- Core of a drone's outrunner motor: holds the stator outside and the shaft's bearings inside.
- Datum: the seat on the motor pod, z up along the rotor axis.
- The pod has a 50 mm recess and four 4.5 mm holes on a 21 mm radius; screws come from below.
- Stator: 31 mm bore, 10 mm high, from z = 10 to 20.
- Two bearings, 24 mm outside and 6 wide, with a 13 mm spacer between their outer rings: 25 mm in all, starting at the seat. Outer rings must not creep.
- The rotor's inside ceiling is at z = 35.
- Loads: 80 N upward through the bearings, 2.7 N m on the stator.
- Rain reaches it; -20 to 55 °C.
- Six per aircraft, 720 a year.

Stator and bearings must share one axis, so this is a turned part in aluminium 6061-T6, which also leads the stator's heat to the pod.

One bore, cut in a single chucking, takes both bearings, so they line up. It is 0.015 mm under the rings' size. A lip with a 21 mm opening closes its top and takes the upward thrust. The pocket is 24.97 mm deep for a 25 mm stack, so with rings of full width the flange's screws clamp the outer rings between lip and pod. But a standard ring may be up to 0.12 mm narrower than 6 mm, which can leave the stack 0.21 mm short and unclamped. The press is no safeguard either: aluminium grows more than steel, and some 50 °C above room temperature the 0.015 mm are gone. So the outer rings are also set in retaining compound, which keeps them from creeping.

The stator sits on a 30.96 mm seat against a shoulder at z = 10, and is bonded. At 2.7 N m the bond carries 174 N on 974 mm², or 0.18 MPa. Between this seat and the bearing bore there are 3.5 mm of metal.

The flange is 49.95 mm across, which centres it in the recess, and 5 mm thick for four M4 threads. Threads and close seats stay free of the anodic coat.

CAD program (CadQuery, mm):

```python
"""Stator carrier. z = 0 lies 11 mm below the seat on the pod, so heights here are 11 mm more than those from the seat."""

import math
import cadquery as cq

MOTOR_SEAT_Z, MOTOR_SCREW_R = 11, 21
CARRIER_FLANGE, CARRIER_STEP, CARRIER_TOP, BEARING_LIP = (50, 5), 34.5, 38, 21
BEARING_D = 24
BEARING_W = 6
BEARING_SPAN = 19
STATOR_BORE = 31
STATOR_Z = 21
OUTER_RING_PRESS = 0.015
RING_CLAMP = 0.03
SHAFT_SHOULDER = MOTOR_SEAT_Z + BEARING_SPAN + BEARING_W


def polar(r, angle):
    return r * math.cos(math.radians(angle)), r * math.sin(math.radians(angle))


def diagonal(r):
    return [polar(r, 45 + 90 * k) for k in range(4)]


flange, seat, bore, top = CARRIER_FLANGE[0] / 2 - 0.025, STATOR_BORE / 2 - 0.02, (BEARING_D - OUTER_RING_PRESS) / 2, MOTOR_SEAT_Z + CARRIER_FLANGE[1]
section = [
    (bore + 0.3, MOTOR_SEAT_Z),
    (flange - 0.3, MOTOR_SEAT_Z),
    (flange, MOTOR_SEAT_Z + 0.3),
    (flange, top),
    (CARRIER_STEP / 2, top),
    (CARRIER_STEP / 2, STATOR_Z),
    (seat, STATOR_Z),
    (seat, CARRIER_TOP - 1),
    (seat - 1, CARRIER_TOP),
    (BEARING_LIP / 2, CARRIER_TOP),
    (BEARING_LIP / 2, SHAFT_SHOULDER - RING_CLAMP),
    (bore, SHAFT_SHOULDER - RING_CLAMP),
    (bore, MOTOR_SEAT_Z + 0.3),
]

result = (
    cq.Workplane("XZ")
    .polyline(section)
    .close()
    .revolve(360, (0, 0, 0), (0, 1, 0))
    .copyWorkplane(cq.Workplane("XY"))
    .pushPoints(diagonal(MOTOR_SCREW_R))
    .circle(4 / 2)
    .cutBlind(2 * top)  # M4
)
```
